A quick clamp on a folding boat frame is closed by a lever at one end of an M6 x 1 rod of stainless steel, and this piece, at the other end, lets the user set the clamping force with bare fingers. It bears on a glass-filled plastic cheek, on two lands 2.4 mm wide at either side of a slot 6.6 mm wide, and the rod ends 8.4 mm beyond that face. The pull is 420 N, salt water and sand get everywhere, and the yearly need is 3,200.

The lands decide the diameter. A flat face 17 mm across covers about 2 x 2.4 x 14.4 = 69 mm2 of them, so 420 N presses the plastic at 6 MPa, which it bears easily. The body is 18 mm across, enough for finger and thumb to reach round. On a smooth rim, wet fingers that pinch it with 40 N, at a friction of 0.2, would turn it with only 0.2 x 40 x 0.018 = 0.14 N m, which a little sand in the thread can use up. So the rim has a straight knurl of 1 mm pitch: 56 grooves, 0.4 mm deep, that run out in its two chamfers and leave the flat face whole. Skin that presses on their 45-degree flanks holds with up to (1 + 0.2) / (1 - 0.2) = 1.5 times its share of the pinch. Even if the flanks take only a third of the 40 N, the same fingers turn the nut with (1.5 / 3 + 0.2 x 2 / 3) x 40 x 0.018 = 0.46 N m, three times as much.

It is 9 mm high, so it covers the end of the rod by 0.6 mm and uses all 8.4 mm of thread, well over one diameter. Aluminium threads carry 420 N at that depth with plenty in hand.

The piece is turned and knurled from 6061-T6 bar, tapped M6 right through and anodised against salt. Turning it wears the anodising off the thread, and bare aluminium on a stainless rod corrodes in salt water and can seize, so the thread must be packed with waterproof anti-seize grease at assembly and greased again each season. The outer edge has a 0.8 mm chamfer for the fingers, and the edge at the cheek one of 0.5 mm, so that it doesn't dig into the plastic as it turns.

CAD program (build123d, mm):

```python
"""Thumb nut."""

from build123d import *

THUMB_NUT_T = 9
KNURL_GROOVES, KNURL_CUTTER = 56, 0.57  # 1 mm pitch; a square cutter on edge goes 0.4 deep


def turned(profile):
    """A solid of revolution about z through (radius, z)."""
    with BuildPart() as part:
        with BuildSketch(Plane.XZ):
            with BuildLine():
                Polyline(*profile, close=True)
            make_face()
        revolve(axis=Axis.Z)
    return part.part


THUMB_NUT_PROFILE = [(0, THUMB_NUT_T), (8.2, THUMB_NUT_T), (9, THUMB_NUT_T - 0.8), (9, 0.5), (8.5, 0), (0, 0)]

with BuildPart() as nut:
    add(turned(THUMB_NUT_PROFILE))
    with PolarLocations(9, KNURL_GROOVES, start_angle=3):  # straight knurl, which runs out in both chamfers
        Box(KNURL_CUTTER, KNURL_CUTTER, 3 * THUMB_NUT_T, rotation=(0, 0, 45), mode=Mode.SUBTRACT)
    Cylinder(3, 3 * THUMB_NUT_T, mode=Mode.SUBTRACT)  # M6

result = nut.part
```
